Filled cartons ride on a short belt conveyor and must not wander off it. A rail along the belt's edge keeps them in line.

- Conveyor: 1330 mm between drum axes, to be guarded over that whole length.
- Two steel brackets carry the rail, 280 and 1050 mm from the head drum's axis. Each ends in a flat edge 24 mm high, 16 mm in from the outer face of the conveyor's side wall, to which the rail's back is joined for good.
- Cartons: 25 kg, 390 mm high. They rub along the rail with up to 100 N, anywhere on its length.
- The rail may give way by 2 mm at most.
- Cartons must not pick up paint or rust.
- Two shifts a day in a dry, dusty hall.
- 90 a year.

Cartons rub on this piece all day, and paint would soon come off on them. Stainless 304 needs none. A square bar of 20 x 20, sawn to 1330, has flat faces for the cartons and for the brackets, and needs no holes or bends. Straight from the saw, the edges of both ends would cut a hand or tear a carton, so they are broken by 1 mm before the rail is welded on.

The worst place is a free end, 280 beyond its bracket. There 100 N gives 28 N m, and a modulus of 20³ / 6 = 1333 mm³ makes that 21 MPa. The end gives way by about 1.1 mm. A 15 mm bar would be strong enough too, but it would give way about three times as far and miss the 2 mm.

At 20 high, the bar sits within the bracket's 24 mm edge and leaves 2 above and below for the weld, made with 309L wire because stainless meets mild steel.

The model, in OpenSCAD:

```openscad
// Belt rail, drawn lying on its back: x runs from the head drum's axis, y is upright on the conveyor, and z = 0 is the face against the brackets.

$fn = 96;

centres = 1330;      // the distance between the drums' axes
section = [20, 20];  // wide, thick
edge = 1;            // the sawn ends, which hands and cartons meet

// A flat bar (wide, thick) along x from 0, lying on z = 0, with its ends chamfered.
module bar(section, length, edge) {
    wide = section[0];
    thick = section[1];
    hull() {
        translate([edge, -wide / 2, 0])
            cube([length - 2 * edge, wide, thick]);
        translate([0, edge - wide / 2, edge])
            cube([length, wide - 2 * edge, thick - 2 * edge]);
    }
}

bar(section, centres, edge);
```
